Two million of these a year make up the 50 mm core of a six-pole servo motor, which is also its outer wall. Sizes in mm from the shaft axis.

- Rotor: 36.6 across, 6000 rpm, so the field alternates at 300 Hz.
- Nine coils, one every 40 degrees from 0, each wound in place by a needle. Coil sides are 2.8 thick and lie 20.8 to 26.5 from the axis; insulation takes 0.27 beside the iron.
- Castings at both ends are 72 square with hollowed corners. A 5 mm hexagon key must lie along each corner, 37.5 out at 45 degrees.
- Four M4 ties at (31.8, -14.6), repeated every quarter turn.
- Two 4 mm spring pins at (-17, 31.2) and (16, -31.6) centre and earth every sheet.
- Three 1.6 mm plastic pegs at radius 28.3, at 0, 120 and 240 degrees.
- Press: 45 t.

At 300 Hz eddy currents call for thin sheet, and two million a year call for a progressive die. I take M400-50A, 0.5 mm thick. The cut edges of its holes stay bare, so the pins touch steel in every sheet.

The bore is 37.5 mm, which leaves a gap of 0.45 mm round the rotor. Teeth are 6.5 mm wide. With that width, two finished coils still leave about 2.3 mm between them at the narrow end of the slot, and the slot's mouth is 2.4 mm, so the needle gets through. The slots run from 19.9 to 26.8 mm, which holds the coil and its insulation.

Outside, the sheet is 71.8 mm square, 0.1 mm inside the castings on each side. Its corner hollows have a radius of 11.6 mm and pass 3.1 mm inside the key's axis.

Tie holes are 4.5 mm, for clearance. The pin holes are 4 mm, so that the sprung pins press. The two pins don't lie opposite each other, so a turned sheet won't go on.

CAD program (CadQuery, mm):

```python
"""Stator lamination."""

from math import cos, radians, sin, tan
import cadquery as cq

SHEET = 0.5
HALF, RIB, HOLLOW_R, RIB_EDGE_R = 36, 21, 11.5, 1.5
STACK_INSET = 0.1
TIE = (31.8, -14.6)
DOWELS = ((-17, 31.2), (16, -31.6))
DOWEL_D = 4
CLEAR = {3: 3.4, 4: 4.5}
TEETH, BORE_D, TOOTH_W, TIP_U, YOKE_U, SLOT_MOUTH, SLOT_R = 9, 37.5, 6.5, 19.9, 26.8, 2.4, 0.5
TOOTH_STEP = 360 / TEETH
PEG_R = 28.3
PEG_HOLE = 2
PEGS = 3


def slope(angle):
    return tan(radians(angle))


def polar(r, angle):
    return r * cos(radians(angle)), r * sin(radians(angle))


def turned(point, angle):
    c, s = polar(1, angle)
    return point[0] * c - point[1] * s, point[0] * s + point[1] * c


def pinwheel(point):
    return [turned(point, 90 * k) for k in range(4)]


def ribbed(inset=0.0):
    """The body's section: four flats between hollowed corners."""
    half, centre = HALF - inset, RIB + HOLLOW_R
    pitch, size = 2 * (centre + HALF), 2 * (HALF + HOLLOW_R + inset)
    hollows = (
        cq.Workplane("XY")
        .rarray(pitch, pitch, 2, 2)
        .rect(size, size)
        .extrude(SHEET)
        .edges("|Z")
        .fillet(HOLLOW_R + inset)
    )
    return (
        cq.Workplane("XY")
        .rect(2 * half, 2 * half)
        .extrude(SHEET)
        .cut(hollows)
        .edges("|Z")
        .filter(lambda e: max(abs(e.Center().x), abs(e.Center().y)) > half - 0.01)
        .fillet(RIB_EDGE_R - inset)
    )


def slot_corners():
    """One side of a slot that lies along x: the corner under the tooth's tip, that at its root, and the middle of the bottom."""
    side = TOOTH_W / 2
    return [turned(p, -TOOTH_STEP / 2) for p in ((TIP_U, side), (YOKE_U, side), (YOKE_U, YOKE_U * slope(TOOTH_STEP / 2)))]


def slot_outline():
    """One slot along x as (x, y), from inside the bore."""
    tip, root, bottom = slot_corners()
    mouth = (TIP_U - SLOT_MOUTH / 2 * sin(radians(TOOTH_STEP / 2))) / cos(radians(TOOTH_STEP / 2))
    side = [(BORE_D / 2 - 2, -SLOT_MOUTH / 2), (mouth, -SLOT_MOUTH / 2), tip, root]
    return [*side, bottom, *[(x, -y) for x, y in reversed(side)]]


# all corners but those of the mouth are rounded
slot = (
    cq.Workplane("XY")
    .polyline(slot_outline())
    .close()
    .extrude(SHEET)
    .edges("|Z")
    .filter(lambda e: abs(abs(e.Center().y) - SLOT_MOUTH / 2) > 0.01)
    .fillet(SLOT_R)
)

holes = (
    cq.Workplane("XY")
    .pushPoints(pinwheel(TIE))
    .circle(CLEAR[4] / 2)
    .pushPoints(DOWELS)
    .circle(DOWEL_D / 2)
    .polarArray(PEG_R, 0, 360, PEGS)
    .circle(PEG_HOLE / 2)
    .extrude(SHEET)
)

sheet = ribbed(STACK_INSET).cut(cq.Workplane("XY").circle(BORE_D / 2).extrude(SHEET))
for k in range(TEETH):
    sheet = sheet.cut(slot.rotate((0, 0, 0), (0, 0, 1), TOOTH_STEP * (k + 0.5)))

result = sheet.cut(holes)
```
